A servo motor and its gearbox are joined by this part, which sets their faces 26 mm apart. The motor has a 95 mm pilot, 3 mm high, and a flange whose four M8 screws on a 115 mm circle, at 45° and every 90° from there, reach 15 mm past its face; the gearbox has a 54 mm spigot, 4 mm long, and four M5 threads on a 75 mm circle, at -29° and every 90° from there. Shaft and hub alone must line the two units up. A 46 mm clamp ring, whose screw's head stands 1 mm past its rim, turns on the axis between 7 and 21 mm from the motor's face, and a key must reach its screw from the side, 14 mm from that face and 15.5 mm below the axis, through an opening that can be closed. The joint carries 15 N m and the motor's overhanging weight; 3,000 are needed a year.

If the pilot fitted closely, it would fight the shaft. The recess is therefore 95.2 mm wide and 3.5 mm deep, 0.1 mm clear all round. Recess and 54 mm bore are milled in one set-up from 6061 plate, 110 mm square, and the bore leaves 4 mm round the clamp ring and 3 mm at its screw's head.

The M8 threads are blind and 17 mm deep, so the screws hold over nearly two diameters. The M5 heads are sunk 9 mm from the motor's side, which leaves 1 mm between them and the pilot. A 14.5 mm hole leads in from one side to the clamp screw; its mouth is threaded M16 x 1.5 for a plug, whose head sits flush in a sink 3 mm deep. The hole passes the nearest M5 counterbore with 6 mm of metal between.

The part in build123d (millimetres):

```python
"""Adapter plate. The motor's face is z = 0, Z points to the gearbox along the shaft, and Y is up."""

from functools import cache
from math import cos, hypot, radians, sin, tan
from build123d import *

LEAD_IN = 0.5
PITCH = {2.5: 0.45, 3: 0.5, 4: 0.7, 5: 0.8, 6: 1, 8: 1.25}
TAP_DRILL = {3: 2.5, 4: 3.3, 5: 4.2, 6: 5, 8: 6.8}
CLEARANCE = {2.5: 2.9, 3: 3.4, 4: 4.5, 5: 5.5, 6: 6.6, 8: 9}
DRILL_POINT, RUN_OUT, FLAT_RUN_OUT = 140, 2, 1.5  # degrees; pitches drilled past a thread, by a pointed and a flat drill
MOTOR_PCD = 115
PILOT_D = 95
PLATE_W, PLATE_T, PLATE_EDGE = 110, 26, 1
PLUG_Z, PLUG_THREAD, PLUG_HEAD, PLUG_SINK = 14, (16, 1.5), (21, 3), 21.6  # DIN 908 M16 x 1.5
CASE_PCD = 75
CASE_ANGLE = 29
PLATE_BORE, PLATE_RECESS, PLATE_SINK, PLATE_THREAD = 54, 3.5, 9, 17
PLATE_RECESS_D = PILOT_D + 0.2  # loose on the motor's pilot: the shaft alone lines the two units up
CLAMP_OFFSET = 15.5


def polar(radius, angle):
    return radius * cos(radians(angle)), radius * sin(radians(angle))


def bolt_circle(diameter, count, start=0):
    return [polar(diameter / 2, start + k * 360 / count) for k in range(count)]


MOTOR_BOLTS = bolt_circle(MOTOR_PCD, 4, 45)
PLATE_SCREWS = bolt_circle(CASE_PCD, 4, -CASE_ANGLE)
PLATE_INSIDE = [(PLATE_RECESS_D, 0, -LEAD_IN), (PLATE_RECESS_D, PLATE_RECESS), (PLATE_BORE, PLATE_RECESS), (PLATE_BORE, PLATE_T, -LEAD_IN)]


def chamfered(profile):
    """The profile's points with its chamfers worked in. At an end, a negative chamfer opens a bore's mouth."""
    points = []
    for k, (d, z, *rest) in enumerate(profile):
        if not rest:
            points.append((d, z))
            continue
        for j in (k - 1, k + 1):
            if 0 <= j < len(profile):
                dd, dz = profile[j][0] - d, profile[j][1] - z
                share = abs(rest[0]) / hypot(dd / 2, dz)
                points.append((d + dd * share, z + dz * share))
            else:
                points.append((d - 2 * rest[0], z))
    return points


def half_section(profile, closed_at=0):
    """The area between a turned profile and the diameter closed_at."""
    points = chamfered(profile)
    points += [(closed_at, z) for d, z in (points[-1], points[0]) if d != closed_at]
    with BuildSketch() as section:
        with BuildLine():
            Polyline(*[(d / 2, z) for d, z in points], close=True)
        make_face()
    return Plane.XZ * section.sketch


@cache
def tapped_hole(d, depth, mouth=None, flat=False):
    """A countersunk blind thread that goes down from z = 0; the drill runs deeper than the tap."""
    mouth, core, drilled = mouth or d + 0.6, TAP_DRILL[d], depth + (FLAT_RUN_OUT if flat else RUN_OUT) * PITCH[d]
    point = 0 if flat else core / 2 / tan(radians(DRILL_POINT / 2))
    with BuildPart() as hole:
        revolve(half_section([(0, -drilled - point), (core, -drilled), (core, -depth), (d, -depth), (d, (d - mouth) / 2), (mouth, 0), (mouth, 0.3)]), Axis.Z)
    return hole.part


def facing_rear(z):
    """A plane on a face that looks toward the motor; its Y is turned over."""
    return Plane((0, 0, z), (1, 0, 0), (0, 0, -1))


def from_rear(points, z):
    return [facing_rear(z).location * Location((x, -y)) for x, y in points]


with BuildPart() as plate:
    with BuildSketch():
        RectangleRounded(PLATE_W, PLATE_W, PLATE_EDGE + 0.5)
    extrude(amount=PLATE_T)
    chamfer(plate.faces().filter_by(Plane.XY).edges(), LEAD_IN)
    revolve(half_section(PLATE_INSIDE), Axis.Z, mode=Mode.SUBTRACT)
    with Locations(from_rear(MOTOR_BOLTS, 0)):
        add(tapped_hole(8, PLATE_THREAD), mode=Mode.SUBTRACT)
    with Locations(from_rear(PLATE_SCREWS, 0)):
        CounterBoreHole(CLEARANCE[5] / 2, 5, PLATE_SINK, PLATE_T)
    with Locations(Plane((-PLATE_W / 2, -CLAMP_OFFSET, PLUG_Z), (0, 1, 0), (-1, 0, 0))):  # the key's way to the clamp screw
        CounterBoreHole(PLUG_THREAD[0] / 2, PLUG_SINK / 2, PLUG_HEAD[1], 18)
        Hole((PLUG_THREAD[0] - PLUG_THREAD[1]) / 2, PLATE_W / 2 - 10)

result = plate.part
```
